This link carries a robot's elbow 1,000 mm above its shoulder and houses the elbow's linkage and cables. "Out" is the distance from the robot's middle plane.

- Shoulder: reducer output, 250 across, face 160 out, twelve M12 and one 12 mm dowel on a 196 circle. A shaft through it needs a 90 x 125 x 22 bearing at 175 out, and outboard of that a 90 x 125 x 12 oil seal, up to 210 out.
- Elbow: 90 mm shaft on two taper bearings, 90 x 125 x 23, between 152 and 211 out.
- Inside: cranks sweeping 157 mm (shoulder) and 122 mm (elbow), and a 30 mm thick rod, up to 265 out; the screw heads on its pins, 90 mm from each axis, reach 281 out. Buffers 40 x 50, 70 and 40 long, stop them 74 degrees either side of square.
- Turret blocks 245 mm each side of the shoulder, 106 to 146 out, level with its axis, stop the arm beyond 75 degrees forward and 70 back, at 56 kN.
- Conduit clamp: 765 up, two M8, 96 apart.

Shoulder in oil, 0.1 bar inside. 200 yearly.

Weight here loads the shoulder, and the inside must be hollow for cranks, rod and cables. A cored sand casting in A356 does both.

The body is a closed box, 213 x 132 mm with 8 mm walls. If the whole stopping moment ran through it, 56 kN x 0.245 m = 13.7 kNm over about 260 cm³ would give 53 MPa.

At the shoulder a recess fits over the reducer's output and centres the arm. The dowel only sets the angle, so it gets a radial slot and cannot fight the recess. The wall under the M12 screws is 20 mm thick. At the elbow a 13 mm shoulder parts the two bearings.

A ribbed sector cast on the turret side meets the blocks. Ledges and lugs inside hold the crank buffers.

Round hatches of 226 mm at both ends let the cranks and their buffers in. A slot in the top, 70 x 36 mm, lets the rod in endways, and a side opening gives access to the cables.

The part in FreeCAD (millimetres):

```python
"""Lower arm."""

import math
import FreeCAD as App
import Part
from FreeCAD import Vector


def sin(degrees):
    return math.sin(math.radians(degrees))


def cos(degrees):
    return math.cos(math.radians(degrees))


def tan(degrees):
    return math.tan(math.radians(degrees))


def polar(radius, angle, centre=(0, 0)):
    return (centre[0] + radius * cos(angle), centre[1] + radius * sin(angle))


def circle_of(count, radius, start=0, centre=(0, 0)):
    return [polar(radius, start + 360 * k / count, centre) for k in range(count)]


def grid_of(xs, ys):
    return [(x, y) for x in xs for y in ys]


LOWER_ARM = 1000
CRANK_STOP = 74
LEAN_FORWARD = 75
LEAN_BACK = 70
DOWEL_TRAVEL = 2  # a dowel that only clocks a piece stands in a slot so much longer than wide
LEAD_IN = 0.8  # chamfer at the mouth of a milled seat
SHIM = 0.5  # nominal; the shim is picked to set the preload of the elbow's taper bearings
ZERO_MARK = (3, 3)  # a hole on each side of every axis' seam; a two-pin gauge lines them up to set the revolution counter
DRAFT = 2
BIG_OUTPUT = 125
BIG_PILOT = 142
BIG_OUTPUT_SCREWS = circle_of(12, 98, 15)
BIG_OUTPUT_DOWELS = circle_of(2, 98, 90)
HOUSING_BACK = 100
SHOULDER_OUTPUT = 160
BUFFER_RADIUS = 245
DOG_RADII, DOG_Y, DOG_WALL, OVERTRAVEL = (197, 292), HOUSING_BACK + 6, 15, 1.5  # the dog is a ribbed sector on the lower arm
DOG_FLANKS = (LEAN_BACK + OVERTRAVEL, 180 - LEAN_FORWARD - OVERTRAVEL)
ARM_Y, ARM_HALF, ARM_FRONT, ARM_REAR, ARM_WALL, ARM_EDGE, ARM_CORNER = 218, 66, -98, 115, 8, 28, 16
LOWER_HUB, UPPER_HUB, HUB_WALL = 182, 135, 180
ARM_DOWEL = BIG_OUTPUT_DOWELS[0]  # the output's pilot centres the arm, and one dowel clocks it
LOAD_RING = (85, 111, 5)  # radii and thickness; it spreads the 55 kN of each arm screw to 125 MPa on the casting
HATCH, HATCH_RIM, HATCH_FACE = 113, 130, 287
HATCH_SCREWS = circle_of(6, 121.5)
SEAT_RADIUS = 62.5
ELBOW_BOSS = 149
ELBOW_WALL = 18
TAPER_FROM = 152
TAPER_WIDTH = 23
CUP_SHOULDER = 13
TAPER_TO, SEALING_DISC = TAPER_FROM + 2 * TAPER_WIDTH + CUP_SHOULDER, 0.5  # the crank draws the cones together over the disc that shuts their grease in, and a shim that sets their preload
GREASE_Y, GREASE_ANGLES = (TAPER_FROM + TAPER_TO) / 2, (128, 205)  # nipple and relief valve lead to the room between the cones
TAPER_BOSS, SHOULDER_BORE = TAPER_TO - 4, 116
STEADY_FROM = 175
STEADY_BOSS = 210
SEAL_COVER_SCREWS = circle_of(6, 72)
CRANK_Y = TAPER_TO + SEALING_DISC + SHIM
CRANK_THICK = 22
ROD_Y = CRANK_Y + CRANK_THICK + 1
ROD_THICK = 30
CRANK_BUFFERS = {"drive": (133, 70), "elbow": (100, 40)}  # radius of the middle, and length
CRANK_BUFFER, CRANK_BUFFER_Y, BUFFER_PIN_AT = (40, 50), 182, 12  # their section; each lies on a ledge, against a lug, with a pin so far from its back
CRANK_LUGS = {"drive": [(111, 0), (175, 0), (175, 34), (100, 34)], "elbow": [(60, 0), (130, 0), (130, 44), (45, 36)]}  # along the buffer's radius, and behind its back
CRANK_FAN = 33
PANEL_AT, PANEL, PANEL_OPENING, PANEL_Y = (4, 715), (136, 320, 3), (96, 270), 151
PANEL_SCREWS = grid_of((-58, 58), (-145, 0, 145))
SLOT_AT, SLOT, SLOT_FACE, SLOT_PLATE = (0, ROD_Y + ROD_THICK / 2), (70, 36), LOWER_ARM + UPPER_HUB + 1, (104, 48, 3)  # the rod's way in
SLOT_SCREWS = grid_of((-43, 43), (0,))
ARM_POSTS = [(-62, 270), (-62, 760)]
ARM_EARTH = polar(98, 180)
HOLDER_HALF = 60
HOLDER_WIDTH = 44
HOLDER_PITCH = 96
ARM_HOLDER = (118, 765)
ARM_BLEND = 160  # radius between the hubs and the arm's edges


def level(z):
    return App.Placement(Vector(0, 0, z), App.Rotation())


def upright(y):
    """The XZ plane moved to y; it faces -Y."""
    return App.Placement(Vector(0, y, 0), App.Rotation(Vector(1, 0, 0), 90))


def moved(spots, by):
    return [(x + by[0], y + by[1]) for x, y in spots]


def closed(arcs):
    """A wire through arcs of three points each, with straight lines where they don't meet."""
    edges = []
    for arc, following in zip(arcs, arcs[1:] + arcs[:1]):
        edges.append(Part.Arc(*arc).toShape())
        if (following[0] - arc[2]).Length > 1e-6:
            edges.append(Part.LineSegment(arc[2], following[0]).toShape())
    return Part.Wire(edges)


def outline(corners, radius, z=0):
    """A polygon with its corners rounded."""
    points = [Vector(x, y, z) for x, y in corners]
    arcs = []
    for before, here, after in zip(points[-1:] + points[:-1], points, points[1:] + points[:1]):
        back, on = (before - here).normalize(), (after - here).normalize()
        half = back.getAngle(on) / 2
        leg = radius / math.tan(half)
        middle = here + (back + on).normalize() * (radius / math.sin(half) - radius)
        arcs.append([here + back * leg, middle, here + on * leg])
    return closed(arcs)


def prism(plane, wire, height):
    return Part.Face(wire).extrude(Vector(0, 0, height)).transformed(plane.toMatrix())


def drafted(plane, section, height, taper):
    """A block that narrows away from the plane; section gives its wire for an inset and a height."""
    wires = [section(0, 0), section(abs(height) * tan(taper), height)]
    return Part.makeLoft(wires, True, True).transformed(plane.toMatrix())


def rounded(plane, at, size, radius, height, taper=0):
    """A block with rounded corners that stands on the plane."""
    def section(inset, z):
        x, y = size[0] / 2 - inset, size[1] / 2 - inset
        return outline(moved([(-x, -y), (x, -y), (x, y), (-x, y)], at), radius - inset, z)

    if taper:
        return drafted(plane, section, height, taper)
    return prism(plane, section(0, 0), height)


def sector(plane, inner, outer, start, end, corner, height):
    """Part of a ring, between two angles, with draft."""
    def section(inset, z):
        arcs = []
        for flank, turn in ((start, 1), (end, -1)):
            for ring in (-turn, turn):
                distance = outer - corner if ring > 0 else inner + corner
                angle = flank + turn * math.degrees(math.asin(corner / distance))
                centre = Vector(*polar(distance, angle), z)
                to_flank = Vector(*polar(1, flank - 90 * turn), 0)
                to_ring = Vector(*polar(ring, angle), 0)
                arc = [centre + way * (corner - inset) for way in (to_flank, (to_flank + to_ring).normalize(), to_ring)]
                arcs.append(arc if ring == turn else arc[::-1])
        first, second, third, fourth = arcs
        middle = (start + end) / 2
        outside = [second[2], Vector(*polar(outer - inset, middle), z), third[0]]
        inside = [fourth[2], Vector(*polar(inner + inset, middle), z), first[0]]
        return closed([first, second, outside, third, fourth, inside])

    return drafted(plane, section, height, DRAFT)


def holes(plane, spots, diameter, depth, counterbore=None):
    """Holes that go depth into the plane's face, or out of it if negative; counterbore is (diameter, depth)."""
    way = Vector(0, 0, -1 if depth > 0 else 1)
    return [Part.makeCylinder(across / 2, deep, Vector(x, y, 0), way).transformed(plane.toMatrix())
            for x, y in spots
            for across, deep in [(diameter, abs(depth)), *([counterbore] if counterbore else [])]]


def cones(plane, spots, mouth, far, depth, turn=0):
    """Cones that go depth into the plane's face, or out of it if negative; mouth is their radius in the plane, and turn moves their seam."""
    way = Vector(0, 0, -1 if depth > 0 else 1)
    pieces = []
    for x, y in spots:
        cone = Part.makeCone(mouth, far, abs(depth), Vector(x, y, 0), way)
        if turn:
            cone = cone.rotated(Vector(x, y, 0), Vector(0, 0, 1), turn)
        pieces.append(cone.transformed(plane.toMatrix()))
    return pieces


def dowel_slot(at, diameter):
    """The outline of a clocking dowel's slot, which points at the pilot below it."""
    (x, y), r, half = at, diameter / 2, DOWEL_TRAVEL / 2
    return closed([[Vector(x + r, y + half, 0), Vector(x, y + half + r, 0), Vector(x - r, y + half, 0)],
                   [Vector(x - r, y - half, 0), Vector(x, y - half - r, 0), Vector(x + r, y - half, 0)]])


def lead_in(plane, spots, diameter, side=1, size=LEAD_IN):
    """Chamfers the mouths of holes in the plane's face, or with side -1 in its back."""
    return cones(plane, spots, diameter / 2 + size, diameter / 2 - 1, side * (size + 1))


def round_shoulder(radius, angle, y):
    """A plane that looks away from the shoulder's axis."""
    (x, z), (u, w) = polar(radius, angle), polar(1, angle)
    return App.Placement(Vector(x, y, z), App.Rotation(Vector(0, 1, 0), Vector(-w, 0, u), Vector(u, 0, w), "ZXY"))


def zero_marks(*planes):
    return [hole for plane in planes for hole in holes(plane * level(1), [(0, 0)], ZERO_MARK[0], ZERO_MARK[1] + 1)]


SHOULDER_MARK_ANGLE = -62
HUBS = [(0, 0), (0, LOWER_ARM)]


def arm_outline(inset, z):
    def blend(hub, radius, edge, way):
        """The arc from a hub to an edge of the arm; way is 1 above the hub and -1 below it."""
        across = edge + math.copysign(ARM_BLEND, edge)
        centre = Vector(across, hub[1] + way * math.sqrt((radius + ARM_BLEND) ** 2 - across ** 2), z)
        to_hub = (Vector(hub[0], hub[1], z) - centre).normalize()
        to_edge = Vector(-math.copysign(1, edge), 0, 0)
        return [centre + to * (ARM_BLEND + inset) for to in (to_hub, (to_hub + to_edge).normalize(), to_edge)]

    lower_rear = blend(HUBS[0], LOWER_HUB, ARM_REAR, 1)
    upper_rear = blend(HUBS[1], UPPER_HUB, ARM_REAR, -1)[::-1]
    upper_front = blend(HUBS[1], UPPER_HUB, ARM_FRONT, -1)
    lower_front = blend(HUBS[0], LOWER_HUB, ARM_FRONT, 1)[::-1]
    bottom = [lower_front[2], Vector(0, inset - LOWER_HUB, z), lower_rear[0]]
    top = [upper_rear[2], Vector(0, LOWER_ARM + UPPER_HUB - inset, z), upper_front[0]]
    return closed([bottom, lower_rear, upper_rear, top, upper_front, lower_front])


def arm_body(wall):
    height = ARM_HALF - wall
    half = drafted(upright(ARM_Y), lambda inset, z: arm_outline(wall + inset, z), height, DRAFT)
    rim = [e for e in half.Edges if e.CenterOfMass.y < ARM_Y - height + 0.01]
    half = half.makeFillet(ARM_CORNER if wall else ARM_EDGE, rim)
    return half.fuse(half.mirror(Vector(0, ARM_Y, 0), Vector(0, 1, 0))).removeSplitter()


CRANK_HUBS = dict(zip(CRANK_BUFFERS, HUBS))
CRANK_STOPS = grid_of(CRANK_BUFFERS, (1, -1))
HEEL, HEEL_LUG = -LOWER_HUB - 1, (124, 30, 8)  # the stub of the lugs by which the casting is clamped
ARM_STUBS = [(SLOT_PLATE[0] / 2 + 2, SLOT_FACE - 11, 1), (HEEL_LUG[0] / 2 - 2, HEEL + 11, -1)]  # what is left at each end when its lugs are milled off: half width, floor, and the way out
ARM_HOLDER_PLANE = App.Placement(Vector(ARM_HOLDER[0], ARM_Y, ARM_HOLDER[1]),
                                 App.Rotation(Vector(0, 1, 0), Vector(0, 0, 1), Vector(1, 0, 0), "ZXY"))
HOLDER_SCREWS = grid_of((-HOLDER_PITCH / 2, HOLDER_PITCH / 2), (0,))


def at_buffer(crank, side, along, behind):
    """A place in the arm: along the radius through a crank buffer's middle, and behind that buffer's back."""
    angle = side * (CRANK_STOP + CRANK_FAN)
    return polar(along, angle, polar(CRANK_BUFFERS[crank][1] / 2 + behind, angle + 90 * side, CRANK_HUBS[crank]))


BUFFER_PINS = [at_buffer(crank, side, CRANK_BUFFERS[crank][0], -BUFFER_PIN_AT) for crank, side in CRANK_STOPS]
GREASE_PLANES = [level(LOWER_ARM) * round_shoulder(UPPER_HUB, angle, GREASE_Y) for angle in GREASE_ANGLES]
GREASE_LENGTH = UPPER_HUB - SHOULDER_BORE / 2 + 2


def shoulder_dog():
    (inner, outer), (back, front), root = DOG_RADII, DOG_FLANKS, ARM_Y - ARM_HALF
    middle, flank = (inner + outer) / 2, math.degrees(DOG_WALL / inner)
    dog = sector(upright(root + 4), inner, outer, back, front, 5, root + 4 - DOG_Y)
    for start, end in ((inner + DOG_WALL, middle - DOG_WALL / 2), (middle + DOG_WALL / 2, outer - DOG_WALL)):
        dog = dog.cut(sector(upright(DOG_Y), start, end, back + flank, front - flank, 6, DOG_Y - root))
    return dog


def lower_arm_skin():
    parting = upright(ARM_Y)
    arm = arm_body(0)
    arm = arm.fuse(cones(upright(HATCH_FACE + 3), HUBS, HATCH_RIM, HATCH_RIM + 1.5, -40))
    arm = arm.fuse(cones(upright(ELBOW_BOSS + 7), HUBS[1:], 84, 82, -10))
    arm = arm.fuse(rounded(upright(PANEL_Y + 4), PANEL_AT, (PANEL[0] + 4, PANEL[1] + 4), 14, 7, 5))
    for at, size, radius, height in (
        ((ARM_HOLDER[0] - 10, ARM_HOLDER[1]), (30, HOLDER_WIDTH + 10), 5, HOLDER_HALF),
        ((0, SLOT_FACE - 12), (SLOT_PLATE[0] + 10, 34), 5, 58),
        ((0, HEEL + 12), HEEL_LUG, 2, HEEL_LUG[2]),
    ):
        arm = arm.fuse([rounded(parting, at, size, radius, way * height, DRAFT) for way in (1, -1)])
    return arm.fuse(shoulder_dog()).removeSplitter()


def lower_arm_room():
    near = upright(ARM_Y - ARM_HALF)
    depth = lambda y: y - ARM_Y + ARM_HALF
    room = arm_body(ARM_WALL)
    profile = [(0, 0), (LOWER_HUB, 0), (LOWER_HUB, SHOULDER_OUTPUT + 14), (135, SHOULDER_OUTPUT + 14), (HATCH - 2, HUB_WALL + 2), (76, HUB_WALL + 2),
               (72, STEADY_BOSS + 2), (0, STEADY_BOSS + 2), (0, 0)]
    hub = Part.Face(Part.makePolygon([Vector(x, y, 0) for x, y in profile]))
    room = room.cut(hub.revolve(Vector(0, 0, 0), Vector(0, 1, 0), 360))
    room = room.cut(rounded(near, (0, BUFFER_RADIUS), (2 * LOWER_HUB, 170), 30, -2 * ARM_WALL, 45))
    for crank, side in CRANK_STOPS:
        lug = CRANK_LUGS[crank]
        ledge = [(along, behind or -2 * BUFFER_PIN_AT) for along, behind in lug]
        for corners, height in ((ledge, depth(CRANK_BUFFER_Y)), (lug, 1 - CRANK_BUFFER[1])):
            room = room.cut(prism(upright(CRANK_BUFFER_Y), outline([at_buffer(crank, side, *corner) for corner in corners], 4), height))
    room = room.cut(rounded(GREASE_PLANES[1], (-8, 0), (36, 20), 8, SEAT_RADIUS - UPPER_HUB))
    room = room.fuse(cones(upright(TAPER_BOSS + 2), HUBS[1:], 79, 81, 30))
    room = room.cut(cones(near, HUBS[1:], 77, 72, depth(TAPER_BOSS + 2), -45))
    room = room.cut(cones(near, HUBS[1:], UPPER_HUB + 20, UPPER_HUB - 4, ELBOW_WALL))
    room = room.cut(cones(near, ARM_POSTS, 13, 11, 22))
    for spot, turn in zip(HOLDER_SCREWS, (0, 180)):
        room = room.cut(cones(ARM_HOLDER_PLANE, [spot], 12, 9, 14, turn))
    room = room.fuse(cones(upright(HATCH_FACE + 40), HUBS, HATCH - 12, HATCH - 10, -60))
    room = room.fuse(cones(upright(ARM_Y), HUBS, 56, 53, -ARM_HALF - 40))
    room = room.fuse(rounded(upright(ARM_Y), PANEL_AT, PANEL_OPENING, 20, ARM_HALF + 35, DRAFT))
    return room.removeSplitter()


ARM_POST_Y = ARM_Y - ARM_HALF + 22
ARM_MARKS = [round_shoulder(LOWER_HUB - 1, SHOULDER_MARK_ANGLE, ARM_Y - 30), App.Placement(Vector(0, ARM_Y - 30, SLOT_FACE), App.Rotation())]
ARM_SEATS, BOSS_FACE = [(HUBS[0], STEADY_FROM, STEADY_BOSS), (HUBS[1], TAPER_TO - TAPER_WIDTH, TAPER_BOSS)], 74  # floor and mouth of the seats that open to the hatches
ARM_DOWEL_SLOT = dowel_slot(ARM_DOWEL, 12)

arm = lower_arm_skin().cut(lower_arm_room())
arm = arm.common(Part.makeBox(800, HATCH_FACE, SLOT_FACE - HEEL, Vector(-400, 0, HEEL)))
for (half, floor, out), side in grid_of(ARM_STUBS, (-1, 1)):
    arm = arm.cut(Part.makeBox(20, 2 * ARM_HALF, 20, Vector(side * (half + 10) - 10, ARM_Y - ARM_HALF, floor + 10 * out - 10)))
arm = arm.cut(holes(upright(HATCH_FACE), HUBS, 2 * HATCH, -16))
arm = arm.cut(holes(upright(HATCH_FACE), [spot for hub in HUBS for spot in moved(HATCH_SCREWS, hub)], 5, -14))
arm = arm.cut(holes(upright(SHOULDER_OUTPUT), HUBS[:1], 2 * BIG_OUTPUT, -10))
arm = arm.cut(holes(upright(SHOULDER_OUTPUT - 3), HUBS[:1], 2 * BIG_PILOT + 6, -10))
for hub, floor, mouth in ARM_SEATS:
    arm = arm.cut(holes(upright(mouth), [hub], SHOULDER_BORE, ELBOW_BOSS - mouth, (2 * SEAT_RADIUS, mouth - floor)))
    arm = arm.cut(holes(upright(mouth), [hub], 2 * BOSS_FACE, 3))
    arm = arm.cut(lead_in(upright(mouth), [hub], 2 * SEAT_RADIUS, -1))
arm = arm.cut(holes(upright(ELBOW_BOSS), HUBS[1:], 2 * SEAT_RADIUS, TAPER_FROM + TAPER_WIDTH - ELBOW_BOSS))
arm = arm.cut(lead_in(upright(ELBOW_BOSS), HUBS[1:], 2 * SEAT_RADIUS))
arm = arm.cut(lead_in(upright(SHOULDER_OUTPUT - 3), HUBS[:1], 2 * BIG_OUTPUT))
ring_outside, ring_inside = (holes(upright(HUB_WALL), HUBS[:1], 2 * radius, LOAD_RING[2])[0] for radius in (LOAD_RING[1] + 1, LOAD_RING[0] - 1))
arm = arm.cut(ring_outside.cut(ring_inside))
arm = arm.cut(holes(upright(HUB_WALL), BIG_OUTPUT_SCREWS, 13.5, SHOULDER_OUTPUT - HUB_WALL))
arm = arm.cut(prism(upright(HUB_WALL), ARM_DOWEL_SLOT, HUB_WALL - SHOULDER_OUTPUT))
arm = arm.cut(holes(upright(ELBOW_BOSS), HUBS[1:], 176, -5))
arm = arm.cut(holes(upright(ELBOW_BOSS), moved(SEAL_COVER_SCREWS, HUBS[1]), 6, 18))
arm = arm.cut(holes(upright(CRANK_BUFFER_Y), BUFFER_PINS[:2], 10, ELBOW_BOSS - CRANK_BUFFER_Y))
arm = arm.cut(holes(upright(CRANK_BUFFER_Y), BUFFER_PINS[2:], 10, -20))
for plane in GREASE_PLANES:
    arm = arm.cut(holes(plane, [(0, 0)], 9, GREASE_LENGTH, (10, 10)))  # M10 x 1
arm = arm.cut(zero_marks(*ARM_MARKS))
arm = arm.cut(holes(upright(HUB_WALL), [ARM_EARTH], 6, -15))
arm = arm.cut(rounded(upright(PANEL_Y), PANEL_AT, (PANEL[0] + 10, PANEL[1] + 10), 14, 5))
arm = arm.cut(holes(upright(PANEL_Y), moved(PANEL_SCREWS, PANEL_AT), 4, 10))
arm = arm.cut(holes(upright(ARM_POST_Y), ARM_POSTS, 6, -14))
arm = arm.cut(rounded(level(SLOT_FACE), SLOT_AT, SLOT, 6.5, -24))
arm = arm.cut(holes(level(SLOT_FACE), moved(SLOT_SCREWS, SLOT_AT), 5, 13))
arm = arm.cut(rounded(ARM_HOLDER_PLANE, (0, 0), (2 * HOLDER_HALF + 20, HOLDER_WIDTH + 20), 5, 10))
arm = arm.cut(holes(ARM_HOLDER_PLANE, HOLDER_SCREWS, 8, 16))

result = arm.removeSplitter()
Part.show(result)
```
